- The palm side of a hand grip round a robot's tool core.
- Datum: grip axis and robot tool face; lengths run outward.
- Front shell: meets it on the axis plane. Its outer radius there is 40.2 mm from −6.5 to 9, 26.2 at 22, 34.1 at 49 and 36 at 114.9, with blends of 12, 14 and 100 mm. Its edge has a groove 1.1 mm wide with foam 0.2 mm down.
- Core: a flat 14 mm behind the axis and 15.4 mm wide, from 17 mm on. Two 2.9 × 38 mm screws cross it at 24 and 110.5 mm into the front shell.
- Foam rings: one 78 mm across, from −7 to −4; one at the far end, its face at 114 mm.
- Cable grommet in the seam: 7 mm hole at 1 mm.
- Load: 200 N palm push at 78 mm.
- Splashes and warm metal nearby. 1,500 a year.

A palm push of 200 N should reach the core, not bend a plastic skin. Four cross ribs, at 24, 53, 82 and 110.5 mm, stand on the core's flat. If one took the whole push, its 1.5 mm edge would bear 200 / (1.5 × 15.4) = 8.7 MPa, which PC-ABS carries.

The shell is moulded with a 2.5 mm wall that follows the front's line, so the seam is even. Ribs and ends have 0.6° of draft and open toward the seam. The screw wells open the other way, toward the palm, and are formed by pins in the outer half of the mould. All lie along its line of opening, so the tool needs no slide for them.

Two bosses house the screws. Their heads sit deep in wells, on 2.5 mm of plastic against the core, so tightening cannot pull the skin in.

For sealing, a tongue 0.8 mm wide and 1 mm high presses into the groove's foam. The neck's inner radius of 37.7 mm squeezes the first foam ring by 1.3 mm, and the far edge presses on the second.

The part in build123d (millimetres):

```python
"""Grip back."""

from math import radians, tan
from build123d import *

CLEAR = {2: 2.4, 2.5: 2.9, 3: 3.4, 4: 4.5, 5: 5.5, 6: 6.6, 8: 9}  # ISO 273 medium
LEAD_IN = 0.4
GRIP_LINE = [(40.2, -6.5), (40.2, 9), (26.2, 22), (34.1, 49), (36, 114.9)]  # radius, z
GRIP_BLENDS, SHELL_DRAFT, SHELL_GAP = (12, 14, 100), 0.6, 0.2
RIB, RIB_WIDE, FRONT_RIBS, BACK_RIBS = 1.5, 26, (110.5,), (24, 53, 82, 110.5)  # saddles that bear on the core's flats
GRIP_END = 115
END_D = 73
PANEL_Y = 28.7
GRIP_WALL = 2.5
CORE_FLATS = 28
GRIP_SCREWS = (24, 110.5)
SCOOP_ANGLE, SCOOP_R, SCOOP_Z, SCOOP_LONG, SCOOP_DEEP = 52, 34.2, 78, 56, 0.8
KEY_ROWS = (57, 72, 84, 98)
KEY_PITCH = 12
KEY_SIZE = 9.5
BAR_KEY = (15.5, 13)
BAR_SWEEP = 7
KEY_PLAY = 0.25
SLIT_Z = 35
SLIT = (13, 1.8)
LEAD_Z = 1
LEAD_HOLE = 7
SEAM_GROOVE = (1.1, 2.2)
SEAM_TONGUE = (0.8, 1)


def corners(outline):
    """(radius, z) of an outline given as (diameter, z) or (diameter, z, chamfer)."""
    plain, points = [Vector(p[0] / 2, p[1]) for p in outline], []
    for k, (p, here) in enumerate(zip(outline, plain)):
        sides = (plain[k - 1], plain[(k + 1) % len(plain)])
        points += [here + (side - here).normalized() * p[2] for side in sides] if len(p) > 2 else [here]
    return [(p.X, p.Y) for p in points]


def half_section(outline):
    with BuildSketch(Plane.XZ) as section:
        Polygon(*corners(outline), align=None)
    return section.sketch


def rod(d, z0, z1, mode=Mode.ADD):
    with Locations((0, 0, (z0 + z1) / 2)):
        Cylinder(d / 2, abs(z1 - z0), mode=mode)


def drill(*patterns):
    for p in patterns:
        mouth = (p.thread, p.thread_depth) if p.thread else p.bore
        with Locations(p.face), Locations(*p.spots):
            if mouth:
                rod(mouth[0], -mouth[1], 0, Mode.SUBTRACT)
            if not (p.thread and p.through):
                rod(p.d, -p.depth, 0, Mode.SUBTRACT)
            if p.sink:
                Cone(p.d / 2 - LEAD_IN, p.sink / 2, (p.sink - p.d) / 2 + LEAD_IN, align=(Align.CENTER, Align.CENTER, Align.MAX), mode=Mode.SUBTRACT)


def drafted(sketch, height, angle):
    with BuildPart() as body:
        extrude(sketch, height, dir=(0, 0, 1))
        draft([f for f in body.faces() if abs(f.normal_at().Z) < 0.5], Plane.XY, angle)
    return body.part


def turned(outline, *patterns):
    with BuildPart() as piece:
        revolve(half_section(outline), Axis.Z)
        drill(*patterns)
    return piece.part


def facing(y):
    """A face of the grip that looks along +y, with its own y along the grip."""
    return Location(Plane((0, y, 0), x_dir=(-1, 0, 0), z_dir=(0, 1, 0)))


SMALL_KEYS = [(x * KEY_PITCH, z) for z in KEY_ROWS[1:3] for x in (-1, 0, 1)]  # the first is the round one
BAR_KEYS = [(x * (BAR_KEY[0] + KEY_PITCH - KEY_SIZE) / 2, z) for z in (KEY_ROWS[0], KEY_ROWS[-1]) for x in (-1, 1)]
LEAD_FACE = Pos(36.9, 0, LEAD_Z) * Rot(0, 90, 0)


def grip_section(wall):
    line = [Vector(GRIP_LINE[0]) - (0, wall), *GRIP_LINE[1:-1], Vector(GRIP_LINE[-1]) + (0, wall)]
    with BuildSketch() as section:
        Polygon((-wall, line[0].Y), *line, (-wall, line[-1].Y), align=None)
        for corner, radius in zip(line[1:], GRIP_BLENDS):
            fillet(section.vertices().sort_by_distance(corner)[0], radius)
        if wall:
            offset(amount=-wall)
    return section.sketch


def grip_body(wall=0):
    """The waisted grip with its flat key panel; with a wall, the room inside it."""
    with BuildPart() as body:
        revolve(Plane.YZ * grip_section(wall), Axis.Z)
        with Locations((0, PANEL_Y - wall, GRIP_SCREWS[0] + 2)):
            Box(END_D, 20, GRIP_END, align=(Align.CENTER, Align.MIN, Align.MIN), mode=Mode.SUBTRACT)
    return body.part


def seam_band(hand, wide, high, y, start=GRIP_LINE[0][1]):
    """Follows the middle of the wall along the seam at +x or -x, from y toward the front."""
    with BuildSketch() as band:
        add(grip_section((GRIP_WALL - wide) / 2))
        add(grip_section((GRIP_WALL + wide) / 2), mode=Mode.SUBTRACT)
        split(bisect_by=Plane((0, start, 0), z_dir=(0, 1, 0)))
    with BuildPart() as seam:
        extrude(Plane((0, y, 0), x_dir=(hand, 0, 0), z_dir=(0, -hand, 0)) * band.sketch, high, dir=(0, 1, 0))
    return seam.part


def key_plan(kind, grow=0):
    """kind: "round", "square", or the corner of a bar key that is swept round."""
    with BuildSketch() as plan:
        if kind == "round":
            Circle(KEY_SIZE / 2 + grow)
        elif kind == "square":
            RectangleRounded(KEY_SIZE + 2 * grow, KEY_SIZE + 2 * grow, 2.5 + grow)
        else:
            Rectangle(BAR_KEY[0] + 2 * grow, BAR_KEY[1] + 2 * grow)
            swept, *others = [Vector(v) for v in plan.vertices().sort_by_distance((kind[0] * 20, kind[1] * 20))]
            for corner, radius in [(swept, BAR_SWEEP), *((c, 1.5) for c in others)]:
                fillet(plan.vertices().sort_by_distance(corner)[0], radius + grow)
    return plan.sketch


KEYS = [*zip(["round"] + ["square"] * 5, SMALL_KEYS), *zip([(-1, -1), (1, -1), (-1, 1), (1, 1)], BAR_KEYS)]


def panel_windows():
    with BuildPart() as windows:
        with BuildSketch(Plane(facing(PANEL_Y - GRIP_WALL - 1.5))):
            for kind, spot in KEYS:
                with Locations(spot):
                    add(key_plan(kind, KEY_PLAY))
            with Locations((0, SLIT_Z)):
                SlotOverall(*SLIT)
        extrude(amount=GRIP_WALL + 3)
    return windows.part


def shell_bosses(side):
    flat = Rot(0, 0, 90 - 90 * side) * facing(CORE_FLATS / 2)
    with BuildSketch() as rib:
        Rectangle(RIB_WIDE, RIB)
    with BuildPart() as bosses:
        with Locations(flat), Locations(*[(0, z) for z in GRIP_SCREWS]):
            Cone(3.6 - 0.7 * side, 4.1 - 0.7 * side, 26, align=(Align.CENTER, Align.CENTER, Align.MIN))
        for z in FRONT_RIBS if side > 0 else BACK_RIBS:
            add(flat * Pos(0, z) * drafted(rib.sketch, 26, -SHELL_DRAFT))
    return bosses.part


def grip_skin():
    """The grip with a shallow finger scoop at each side of the keys."""
    sweep_r = SCOOP_LONG ** 2 / (8 * SCOOP_DEEP)
    with BuildPart() as skin:
        add(grip_body())
        for angle in (90 - SCOOP_ANGLE, 90 + SCOOP_ANGLE):
            with BuildSketch(Plane(Rot(0, 0, angle) * Pos(SCOOP_R, 0, SCOOP_Z) * Rot(0, 2, 0) * Rot(90, 0, 0))):
                Circle(sweep_r, align=(Align.MIN, Align.CENTER))
                Rectangle(6, SCOOP_LONG + 16, mode=Mode.INTERSECT)
            extrude(amount=15, both=True, mode=Mode.SUBTRACT)
    return skin.part


def shell_screw_holes(side):
    wall = CORE_FLATS / 2 + GRIP_WALL
    pilot = [(0, 0), (2.4, 0), (2.4, CORE_FLATS / 2), (2.2, 23.5), (0, 23.5)]
    well = [(0, 0), (CLEAR[3], 0), (CLEAR[3], wall), (5.9, wall), (6.7, 40), (0, 40)]
    return [Rot(0, 0, 90 - 90 * side) * facing(0) * Pos(0, z) * turned(pilot if side > 0 else well) for z in GRIP_SCREWS]


side = -1

with BuildPart() as room:
    add(grip_body(GRIP_WALL))
    add(shell_bosses(side), mode=Mode.SUBTRACT)
with BuildPart() as shell:
    add(grip_skin())
    add(room.part, mode=Mode.SUBTRACT)
    split(bisect_by=Plane((0, side * SHELL_GAP / 2, 0), z_dir=(0, side, 0)))
    for hand in (1, -1):
        if side > 0:
            add(seam_band(hand, *SEAM_GROOVE, SHELL_GAP / 2), mode=Mode.SUBTRACT)
        else:
            add(seam_band(hand, *SEAM_TONGUE, -SHELL_GAP / 2))
    for (_, z), inward in ((GRIP_LINE[0], 1), (GRIP_LINE[-1], -1)):
        split(bisect_by=Plane((0, 0, z + 0.1 * inward), z_dir=(0, -side * tan(radians(SHELL_DRAFT)), inward)))
    add(shell_screw_holes(side), mode=Mode.SUBTRACT)
    with Locations(LEAD_FACE):
        rod(LEAD_HOLE, -2, 6, Mode.SUBTRACT)
    if side > 0:
        add(panel_windows(), mode=Mode.SUBTRACT)

result = shell.part
```
